The swinging body of a tilting rotary table; it carries the work spindle, its worm drive and an air clamp. 300 a year.

Datum: where spindle axis (z, rearward) and tilt axis (x) cross; y is square to both.

- Spindle bearing: 120 mm outside, z −38 to −22; worm wheel 126.5 mm, z ±10.
- Clamp: 150 mm piston, air at 4.9 bar; its cover seats at z = 72.
- Worm: parallel to x at y = 75, z = 0; bearing and holder 42 mm outside, holder screwed to a face at x = 55.
- Three gears, 40.5 mm over the teeth, at y = 0, 37.5 and 75, between x = −92 and −60.
- Trunnion: face at x = −93, spigot 80 × 3 mm. Tilt shaft: face at x = 88, spigot 50 × 4 mm.
- Loads: 3,920 N along the spindle; 500 N m about either axis.
- Worm and wheel run in oil; coolant outside.
- Everything must swing within 122 mm of the tilt axis.

The head needs several crossing rooms, true seats and damping, so it is sand cast in GJL-300 iron. It is stress relieved before machining, and the seats of each axis are ground in line.

The spindle bore steps from the 120 mm bearing seat to a 108 mm ledge, which takes the 3,920 N. Its edge is chamfered to 109 mm, so it bears on 1,980 mm²: 3,920 / 1,980 = 2.0 MPa. Behind it come a 130 mm room for the wheel and the 150 mm cylinder. The cylinder opens to 152 mm at the back, so the piston's seal goes past the air hole without touching it.

The crown is an arc, 108 mm high over the worm, where it leaves 12 mm of iron above the 42 mm bore. Its corners stay within 117 mm of the tilt axis. The right side steps back to x = 55 above y = 68, which gives the worm holder its face and lets a key reach the screws. Drain, sight glass, filler and breather have their own threaded holes.

The part in build123d (millimetres):

```python
"""Head."""

import math
from collections import namedtuple
from build123d import *

Holes = namedtuple("Holes", "plane points d depth kind sink", defaults=("drill", (0, 0)))
PITCH = {3: 0.5, 4: 0.7, 5: 0.8, 6: 1, 8: 1.25, 10: 1.5, 13.16: 1.337, 18: 1.5}
TAP_DRILL = {3: 2.5, 4: 3.3, 5: 4.2, 6: 5, 8: 6.8, 10: 8.5, 13.16: 11.8, 18: 16.5}
G14 = 13.16  # pipe thread G1/4, ISO 228
EDGE = 0.5
PRESS = 0.01  # a hole in grey iron that alone holds a 10 mm pin is reamed so much undersize
UP, DOWN = (Align.CENTER, Align.CENTER, Align.MIN), (Align.CENTER, Align.CENTER, Align.MAX)


def polar(r, angles):
    return [(r * math.cos(math.radians(a)), r * math.sin(math.radians(a))) for a in angles]


def opposed(r, angles):
    return polar(r, [a + half for half in (0, 180) for a in angles])


def top(z):
    return Plane.XY.offset(z)


def under(z):
    return Plane((0, 0, z), x_dir=(1, 0, 0), z_dir=(0, 0, -1))


FRONT = -50
RING_SEAT = -42
BEARING_BACK = -22
CLAMP_SEAT = 23
BACK = 72
COVER_FACE = 80
GEAR_FACE, GEAR_FLOOR, HOLDER_FACE, HEAD_RIGHT, HEAD_STEP = -93, -68, 55, 88, 68
TRUNNION_REGISTER, SHAFT_REGISTER = (80, 0, 3.3), (50, 0, 4.5)
HEAD_CROWN = [(BACK, 92), (0, 108), (FRONT, 100)]
HEAD_BELLY = [(FRONT, -89), (0, -90.5), (BACK, -88)]
RING_RECESS = (125.6, RING_SEAT + 0.3, RING_SEAT + 1.5)  # for an O-ring 120 x 2
CYLINDER_END = 57.5
SHAFT_END = 79.5
CAVITY = [(149, FRONT, RING_RECESS[1]), RING_RECESS, (120, RING_RECESS[2], BEARING_BACK), (108, BEARING_BACK, -16), (130, -16, CLAMP_SEAT),
          (150, CLAMP_SEAT, CYLINDER_END), (152, CYLINDER_END, BACK)]
DRAFT = 1.2
WORM_CENTRES = 75
WORM_BORE = 42
LEAD_IN = 1
HOLDER_ROOM = 61
HOLDER_END = 63
SPUR_MODULE = 1.5
PINION_TEETH = 25
IDLER_Y = SPUR_MODULE * PINION_TEETH
ROTARY_GEAR_ROOMS, HEAD_WORM_END = [(43, 0), (43, IDLER_Y)], -85
MOTOR_SEAT = 12
STRAP_D = 140
LUGS = (40, 140, 220, 320)
STOP_RADIUS, STOP_ANGLE, DOWEL = 84, 225, (10, 32)
CAP_FLANGE, CAP_END = HOLDER_END + 0.7, 68.5  # the flange stands clear of the holder, so that the cap clamps even the narrowest bearing pair
CHAMFERS = {(150, CYLINDER_END): (2.5, 152), (152, BACK): (2, 153.5), (70, 64): (2.5, 72), (55, SHAFT_END): (4, 51), (55, 66): (2.5, 53), (70, 10.8): (0.1, 70.2), (74, MOTOR_SEAT): (0.1, 74.2)}


def drive_face(y):
    """The face of the head that the motor's pinion goes into: z outward, x up."""
    return Plane((GEAR_FACE, y, 0), x_dir=(0, 1, 0), z_dir=(-1, 0, 0))


def worm_plane(side):
    """A worm above (1) or below (-1) its wheel: z toward the holder, x toward the wheel."""
    return Plane((0, side * WORM_CENTRES, 0), x_dir=(0, -side, 0), z_dir=(1, 0, 0))


COVER_HOLES = Holes(top(COVER_FACE), opposed(81, (-15, 15, 45, 67.5, 90, 112.5, 135)), 5.5, 8, sink=(9.5, 5.2))
REAR_TAPS = Holes(top(BACK), [(-86, 86), (47, 86)], 5, 6, "tap")
CROWN_TAPS = Holes(Plane.ZX.offset(102), [(54, x) for x, _ in REAR_TAPS.points], 6, 12, "tap", (9, 5))
FILLER_TAP = Holes(top(BACK), [(-79, 63)], 18, 15, "tap")
FILLER_WAY = FILLER_TAP._replace(d=8, depth=60, kind="drill")
RING_HOLES = Holes(under(FRONT), polar(67, range(0, 360, 45)), 5.5, 8, sink=(9.5, 5))
STATOR_TAPS = Holes(top(CLAMP_SEAT), polar(STRAP_D / 2, [a + b for a in LUGS for b in (-4.5, 4.5)]), 5, 12.5, "tap")
FLANGE_HOLES = Holes(top(-52), polar(55, (55, 125, 235, 270, 305)), 9, 14, sink=(14, 8.5))
CAP_HOLES = Holes(top(CAP_END), polar(26, (72, 126, -72, -126)), 4.5, CAP_END - CAP_FLANGE)  # a key reaches them all past the tilt shaft's flange
TRUNNION_HOLES = Holes(top(MOTOR_SEAT), polar(46, (70, 110, 160, 200, 250, 290)), 6.6, 12, sink=(11, 6.5))
AIR_Z, AIR_IN = 60, 47  # where the air enters the cylinder, and the trunnion's floor
AIR_RECESS = Holes(drive_face(0), [(0, -(AIR_Z + AIR_IN) / 2)], 22, 1.5, "flat")
HOUSING_AIR = Holes(drive_face(0), [(0, -AIR_Z)], 5, 7, "tap")
AIR_WAY = HOUSING_AIR._replace(d=4, depth=20, kind="drill")
IDLER_HOLE = Holes(drive_face(0).offset(GEAR_FACE - GEAR_FLOOR), [(IDLER_Y, 0)], 10, 11, "ream")
DOG_HOLE = Holes(Plane((HEAD_RIGHT, 0, 0), x_dir=(0, 0, -1), z_dir=(1, 0, 0)), polar(STOP_RADIUS, [STOP_ANGLE]), DOWEL[0] - PRESS, 18, "ream")
HEAD_OIL_TAPS = Holes(Plane.XZ.offset(91), [(0, 13), (25, 4)], G14, 18.5, "tap", (19, 4))  # drain, and the sight glass that is read with the table level
BREATHER_TAP = Holes(under(FRONT), [(-30, -86)], G14, 12, "tap")  # above the oil at every tilt


def spots(holes, at=Location(), lift=0):
    """Where a screw's head bears in each hole of a pattern."""
    return [at * holes.plane.location * Pos(u, v, lift - holes.sink[1]) for u, v in holes.points]


def axis_holes(side):
    """Taps for cylinder cover, retaining ring, stator discs and worm holder."""
    return [Holes(top(BACK), COVER_HOLES.points, 5, 11, "tap"), Holes(under(RING_SEAT + 0.3), RING_HOLES.points, 5, 10.5, "tap"), STATOR_TAPS,
            Holes(worm_plane(side).offset(HOLDER_FACE), CAP_HOLES.points, 4, 11, "tap")]


HEAD_HOLES = [AIR_RECESS, AIR_WAY, *axis_holes(1), REAR_TAPS, CROWN_TAPS, FILLER_TAP, FILLER_WAY, HEAD_OIL_TAPS, Holes(*HEAD_OIL_TAPS[:2], 8, 35), BREATHER_TAP, Holes(*BREATHER_TAP[:2], 8, 38),
              IDLER_HOLE, DOG_HOLE, Holes(drive_face(0), TRUNNION_HOLES.points, 6, 12.5, "tap"), Holes(DOG_HOLE.plane, FLANGE_HOLES.points, 8, 13, "tap")]


def outline(steps, side=1):
    """Points (r, z) along an outside (1) or a bore (-1), with the edges that stand out chamfered."""
    points = []
    for k, (d, a, b) in enumerate(steps):
        for z, way, other in ((a, 1, steps[k - 1:k]), (b, -1, steps[k + 1:k + 2])):
            proud = not other or side * (d - other[0][0]) > 2.5 * EDGE
            length, edge = CHAMFERS.get((round(d), z), (EDGE, d - 2 * side * EDGE))
            points += [(edge / 2, z), (d / 2, z + way * length)][::way] if proud else [(d / 2, z)]
    return list(dict.fromkeys(points))


def turn_bore(steps):
    with BuildSketch(Plane.XZ) as section:
        Polygon((0, steps[0][1]), *outline(steps, -1), (0, steps[-1][2]), align=None)
    revolve(section.sketch.faces(), mode=Mode.SUBTRACT)


def rounds(steps, plane=Plane.XY, mode=Mode.ADD):
    for d, a, b in steps:
        with Locations(plane.offset(a)):
            Cylinder(d / 2, b - a, align=UP, mode=mode)


def bore(steps, plane=Plane.XY):
    rounds(steps, plane, Mode.SUBTRACT)


def drill(*patterns):
    for h in patterns:
        with Locations(*spots(h, lift=h.sink[1])):
            Cylinder(h.d / 2, h.depth, align=DOWN, mode=Mode.SUBTRACT)
            if h.kind == "tap":
                Cylinder(TAP_DRILL[h.d] / 2, h.depth + 2 * PITCH[h.d], align=DOWN, mode=Mode.SUBTRACT)
            if h.sink[0]:
                Cylinder(h.sink[0] / 2, h.sink[1], align=DOWN, mode=Mode.SUBTRACT)


def drafted(shape, parting, a, b, taper=DRAFT, mode=Mode.ADD):
    """An outline on the parting, drawn both ways to z = a and b."""
    down, up = [extrude(top(parting) * shape, z - parting, taper=taper, mode=Mode.PRIVATE) for z in (a, b)]
    add(down + up, mode=mode)


def worm_bores(start, plane):
    bore([(WORM_BORE, start, HOLDER_FACE), (HOLDER_ROOM, HOLDER_FACE, 95)], plane)
    with Locations(plane.offset(HOLDER_FACE)):
        Cone(WORM_BORE / 2, WORM_BORE / 2 + LEAD_IN, LEAD_IN, align=DOWN, mode=Mode.SUBTRACT)


def raw_head(stock=0):
    with BuildPart() as head:
        with BuildSketch(Plane.ZY):
            with BuildLine():
                ThreePointArc(*HEAD_CROWN)
                Polyline(HEAD_CROWN[2], (FRONT - 10, 96), (FRONT - 10, -88.5), *HEAD_BELLY, (BACK + 10, -87.5), (BACK + 10, 86), HEAD_CROWN[0])
            make_face()
        extrude(amount=120, both=True)
        with BuildSketch() as front:
            Polygon((GEAR_FACE, -100), (HEAD_RIGHT, -100), (HEAD_RIGHT, HEAD_STEP), (HOLDER_FACE, HEAD_STEP), (HOLDER_FACE, 120), (GEAR_FACE, 120), align=None)
            if stock:
                offset(amount=1.4 * stock, kind=Kind.INTERSECTION)
                fillet(front.vertices(), 4)
        drafted(front.sketch, 0, FRONT - stock, BACK + stock, DRAFT if stock else 0, Mode.INTERSECT)
    return head.part


with BuildPart() as head:
    add(raw_head())
    turn_bore(CAVITY)
    worm_bores(HEAD_WORM_END, worm_plane(1))
    for d, y in ROTARY_GEAR_ROOMS:
        bore([(d, GEAR_FACE - GEAR_FLOOR, 0)], drive_face(y))
    for (d, _, depth), face in ((TRUNNION_REGISTER, drive_face(0)), (SHAFT_REGISTER, DOG_HOLE.plane)):
        bore([(d, -depth, 0)], face)
    drill(*HEAD_HOLES)

result = head.part
```
